Lid for the rear electronics bay of a spraying drone. Datum: the bay's cast rim at z = 0, y forward, x = 0 in the middle, mm.

- Rim about 432 wide, from y = −209 back to −348. A foam seal lies on it, to be held at 2 mm. Behind the foam a bare ledge, about 280 wide, reaches back to y = −362.
- M4 tapped holes in the rim at (±66, −221), (±203, −222), (±70, −354).
- The bay's rear wall, at y = −345, should be covered too.
- Arm hinges fill the space below the rim ahead of y = −343, and outboard of x = ±165 behind it.
- Two satellite antennas, 36 across with M12 studs, stand at (±153, −254), 26 above the rim.
- A battery socket's plinth, 76 x 18, comes up at (0, −244) to z = 6. Round it the socket's head, 92 x 34, lies level with the rim, under the same foam. The battery's plug, 84 wide, comes over it from the front, down to z = 7.5. Water must drain from there.
- Sun, chemicals, hosing; 30,000 a year.

The cover lives in the sun, so it is moulded in ASA, which keeps its colour and toughness outdoors. The wall is 2.5 mm.

Over the bay it is a shallow lid, 14 mm above the rim. Behind y = −343.5 a skirt drops 122 mm over the rear wall. Its lower corners are clipped at 45°, and its front edges lean 3° so that the mould's halves can shut on each other there without scraping.

Six screw wells reach the rim itself, while the cover's edge stays 2 mm higher. That sets the foam's squeeze however hard the screws are turned. Where the skirt replaces the edge, a rib inside presses on the foam instead.

Two raised mounds lift the antennas to 26 mm, with 12.4 mm holes for their studs. In the middle a sunken tray takes the battery's plug. It is open to the front, so water runs out, and its window leaves 0.7 mm round the plinth. The tray's underside is level with the cover's edge, so it presses on the foam round the plinth and keeps that water out of the bay.

The part in CadQuery (millimetres):

```python
"""Tail cover. The bay's rim, the brief's z = 0, lies at z = 674 here; x and y are the same."""

from math import radians, tan
import cadquery as cq

DRAFT, CORE_DRAFT = 1, 0.6
SHUT_OFF = 3  # lean of an edge along which a mould's halves shut on each other
WALL, FILLET, RIB_FILLET = 2.5, 1.5, 1
CLEAR_M4 = 4.5  # ISO 273 medium
SIDES = (1, -1)
RIM, INNER = 674, -215
EARS, PILLAR_X = [(70, -354), (203, -222)], 66
RIM_W = 6
PILLAR_IN = 6
SEAM = 2
TAIL_Y, TAIL_HALF, TAIL_TOP, TAIL_FOOT, TAIL_DRAFT = -374, 124, 688, 552, 2
TAIL_SEAM = [(240, -329), (112, -348)]  # the gasket's rear edge; behind it the cover's skirt begins
TAIL_STEP, TAIL_CLIP = -343.5, TAIL_HALF - 14  # the skirt's upright edges, and where its clipped corners begin
ANTENNA_X = 153
ANTENNA_Y = -254
ANTENNA_Z = 700
ANTENNA_D = 36
SOCKET_Y = -244
SOCKET_HEAD = (92, 34)
PLINTH = (76, 18)


def mirrored(points):
    return points + [(-x, y) for x, y in reversed(points)]


TAIL_WELLS, WELL_DEPTH = mirrored([*EARS, (PILLAR_X, INNER - PILLAR_IN)]), 20


def oblong(wide, high, radius):
    return cq.Sketch().rect(wide, high).vertices().fillet(radius)


def turned(profile, place):
    """A profile of (radius, z) revolved about a place's Z."""
    return cq.Workplane("XZ").polyline(profile).close().revolve(360, (0, 0, 0), (0, 1, 0)).translate(place)


def sharp_edges(part, edges):
    def is_sharp(edge):
        middle = edge.positionAt(0.5)
        normals = [face.normalAt(middle) for face in edge.ancestors(part, "Face").Faces()]
        return normals[0].getAngle(normals[-1]) > radians(3)

    return sorted(filter(is_sharp, edges), key=lambda edge: edge.Length(), reverse=True)


def tail_form(wall=0):
    lean = (RIM - TAIL_FOOT) * tan(radians(TAIL_DRAFT))
    # the cover's outline at the height of its frame's rim
    corners = mirrored([(216, INNER + RIM_W), (216, -246), (TAIL_HALF + 12, TAIL_Y + lean)])
    plan = cq.Wire.makePolygon(corners[::-1], close=True)
    plan = plan.fillet2D(18, plan.Vertices())
    form = (
        cq.Workplane("XY")
        .newObject(plan.offset2D(lean - wall))
        .toPending()
        .extrude(TAIL_TOP - TAIL_FOOT - wall, taper=TAIL_DRAFT)
        .translate((0, 0, TAIL_FOOT))
        .faces(">Z")
        .edges()
        .fillet(10 - wall)
    )
    for side in SIDES:
        form = form.union(turned(
            [(0, TAIL_TOP - 8), (35 - 1.3 * wall, TAIL_TOP - 8), (ANTENNA_D / 2 + 2 - 0.5 * wall, ANTENNA_Z - wall), (0, ANTENNA_Z - wall)],
            (side * ANTENNA_X, ANTENNA_Y, 0),
        ))
    if wall:
        form = form.faces(">Z").edges().fillet(FILLET)
    return (
        form.edges("%CIRCLE")
        .filter(lambda e: abs(e.Center().z - (TAIL_TOP - wall)) < 0.01 and e.radius() > 20)
        .fillet(FILLET + wall)
    )


def socket_tray(wall=0):
    """The battery's plug lies in it; it is open to the front, and drains there."""
    wide, long = SOCKET_HEAD
    tray = (
        cq.Workplane("XY", origin=(0, SOCKET_Y - long / 2 + 46, RIM + SEAM + WALL - wall))
        .placeSketch(oblong(wide + 2 + 2 * wall, 100 + 2 * wall, 5 + wall))
        .extrude(20, taper=-TAIL_DRAFT)
    )
    if not wall:
        tray = tray.faces("<Z").edges().fillet(FILLET)
    return tray


def socket_window():
    return (
        cq.Workplane("XY", origin=(0, SOCKET_Y, RIM + SEAM))
        .placeSketch(oblong(PLINTH[0] + 2 * 0.7, PLINTH[1] + 2 * 0.7, 3 + 0.7))
        .extrude(WALL, taper=-TAIL_DRAFT)
    )


def tail_reliefs():
    """What is taken off the skirt: room for the arms, and its two lower corners."""
    edge, reach = RIM + SEAM, 300
    drop = edge - TAIL_FOOT
    arms = [(0, edge), (TAIL_STEP, edge), (TAIL_STEP - drop * tan(radians(SHUT_OFF)), TAIL_FOOT), (0, TAIL_FOOT)]
    reliefs = [cq.Workplane("YZ").polyline(arms).close().extrude(reach, both=True)]
    for side in SIDES:
        corner = [(side * TAIL_CLIP, TAIL_FOOT), (side * (TAIL_CLIP + drop), edge), (side * reach, edge), (side * reach, TAIL_FOOT)]
        reliefs.append(cq.Workplane("XZ", origin=(0, TAIL_STEP + 10, 0)).polyline(corner).close().extrude(reach))
    return reliefs


skin, edge, seam = tail_form(), RIM + SEAM, mirrored(TAIL_SEAM)
cover = skin.cut(tail_form(WALL))
for relief in tail_reliefs():
    cover = cover.cut(relief)

# bears on the gasket behind the bay
rib = (
    cq.Workplane("XY")
    .polyline([(x, y + 5) for x, y in seam] + [(x, y + 3) for x, y in seam[::-1]])
    .close()
    .extrude(TAIL_TOP - 1 - edge, taper=CORE_DRAFT)
    .mirror("XY")
    .translate((0, 0, TAIL_TOP - 1))
)
cover = cover.union(rib.intersect(tail_form(WALL / 2)))

cover = cover.union(socket_tray(WALL).intersect(skin))
cover = cover.cut(socket_tray()).cut(socket_window())  # the battery's socket comes through here

# a well from the cover's skin down to each screw, with a floor for an M4 screw
widening = WELL_DEPTH * tan(radians(DRAFT))
for at in TAIL_WELLS:
    boss = turned([(0, 0), (13 / 2, 0), (13 / 2 + widening, WELL_DEPTH), (0, WELL_DEPTH)], (*at, RIM))
    cover = cover.union(boss.intersect(skin))
for at in TAIL_WELLS:
    cover = cover.cut(turned(
        [(0, 0), (CLEAR_M4 / 2 + 0.2, 0), (CLEAR_M4 / 2 + 0.3, WALL), (4.5, WALL), (4.5 + widening, WELL_DEPTH), (0, WELL_DEPTH)],
        (*at, RIM),
    ))

roof = cover.faces("|Z").filter(lambda f: abs(f.Center().z - (TAIL_TOP - WALL)) < 0.01).edges()
cover = cover.newObject(sharp_edges(cover.val(), roof.vals())).fillet(RIB_FILLET)

antenna_holes = (
    cq.Workplane("XY", origin=(0, 0, ANTENNA_Z))
    .pushPoints([(side * ANTENNA_X, ANTENNA_Y) for side in SIDES])
    .circle(12.4 / 2)
    .extrude(-WALL)
)
result = cover.cut(antenna_holes)
```
